- Lower deck of a four-rotor survey drone's hub; it ties arms, legs and battery cage together.
- Datum: hub centre, x across, y aft. An upper plate lies 32 mm above.
- Arm clamps: M3 screws at radii 76 and 100 mm on the four 45° diagonals, 15.5 mm either side.
- Leg posts: 5 mm pilots at (±94, ±19) and (±123, ±16). Leg sockets bolt on from below.
- Battery cage posts, M3: (±25, −109), (±51, ±70).
- Power board, M3: (±34, ±34). Speed controllers, M3: (±27, ±64), (±64, ±27).
- Socket bracket, M3: (±29, 85).
- Front and rear panels: 12 mm tabs, 2 mm thick, at (±58, ±89).
- Cooling air must leave downward through the middle.
- Loads: 20 N m from one leg on landing; 120 N hanging from the cage posts.
- Outdoors, light rain. 100 a year.

Many holes in one plane and no height of its own make this a flat sheet part. It is laser cut from 1.9 mm aluminium 6061-T6, tumbled and anodised. Every screw passes through a plain hole, so the plate needs no threads.

The leg moment decides the outline. Alone, the plate would see 20 N m / (132 × 1.9²/6 mm³) = 250 MPa at the wing's root, close to yield. The posts tie it to the upper plate, so much of the moment becomes push and pull in the two sheets. I still make the root 132 mm wide and taper it to 42 mm at x = 130, just beyond the outer posts.

The post holes are 5.1 mm, so that the pilots locate the posts. A lip 92 mm wide runs forward to y = −114 for the front cage posts. Two 18 × 50 mm windows let the air out. Outline corners are rounded 2.5 mm.

The part in CadQuery (millimetres):

```python
"""Bottom plate."""

import math

import cadquery as cq

PLATE = 2
CLEAR = {2.5: 2.7, 3: 3.2}
TAB_SLOT = (13.6, 2.2)
HUB_T = 1.9
HUB_X, HUB_Y, PANEL_Y = 90, 92, 89
BOTTOM_WING = [(HUB_X, 66), (130, 21)]  # its wide root
WING_BOLTS = [(94, 19), (123, 16)]
SPACER_PILOT = (5, 1.5)
LIP_X, LIP_Y = 46, -114
PANEL_TAB_X = 58
ARM_ANGLES = (-45, 45, 135, 225)  # front left, rear left, rear right, front right
CLAMP_BOLT = 15.5
HUB_CLAMPS = (76, 100)
BOARD_HOLE = 34
ESC_AT = 64
ESC_SCREW = 27
BRACKET_T = 6
BRACKET_SCREW = 29
FRONT_POST, SIDE_POST = (25, -109), (51, 70)


def pair(x, y=0):
    return [(-x, y), (x, y)]


def four(x, y):
    return pair(x, -y) + pair(x, y)


def turned(point, angle):
    x, y = point
    c, s = math.cos(math.radians(angle)), math.sin(math.radians(angle))
    return x * c - y * s, x * s + y * c


CLAMP_BOLTS = [turned((r, side * CLAMP_BOLT), a) for a in ARM_ANGLES for r in HUB_CLAMPS for side in (-1, 1)]
LEG_BOLTS = [p for bolt in WING_BOLTS for p in four(*bolt)]
CAGE_POSTS = pair(*FRONT_POST) + four(*SIDE_POST)
BOARD_POSTS = four(BOARD_HOLE, BOARD_HOLE)
ESC_SCREWS = [turned(p, a + 45) for a in ARM_ANGLES for p in pair(ESC_SCREW, -ESC_AT)]
BRACKET_SCREWS = pair(BRACKET_SCREW, PANEL_Y - PLATE / 2 - BRACKET_T / 2)


def hub_outline(wing, lip=False):
    """The square hub with a wing over each leg."""
    side = [(HUB_X, HUB_Y), *wing, *[(x, -y) for x, y in reversed(wing)], (HUB_X, -HUB_Y)]
    front = [(LIP_X, -HUB_Y), (LIP_X, LIP_Y), (-LIP_X, LIP_Y), (-LIP_X, -HUB_Y)] if lip else []
    return [*side, *front, *[(-x, y) for x, y in reversed(side)]]


def make_bottom_plate():
    outlet = (  # air outlet
        cq.Workplane("XY")
        .pushPoints(pair(14))
        .rect(18, 50)
        .extrude(HUB_T)
        .edges("|Z")
        .fillet(6)
    )
    return (
        cq.Workplane("XY")
        .polyline(hub_outline(BOTTOM_WING, lip=True))
        .close()
        .extrude(HUB_T)
        .edges("|Z")
        .fillet(2.5)
        .faces(">Z")
        .workplane(origin=(0, 0, 0))
        .pushPoints(CLAMP_BOLTS + CAGE_POSTS + BOARD_POSTS + ESC_SCREWS + BRACKET_SCREWS)
        .hole(CLEAR[3])
        .pushPoints(LEG_BOLTS)
        .hole(SPACER_PILOT[0] + 0.1)
        .pushPoints(four(PANEL_TAB_X, PANEL_Y))
        .slot2D(*TAB_SLOT)
        .cutThruAll()
        .cut(outlet)
    )


result = make_bottom_plate()
```
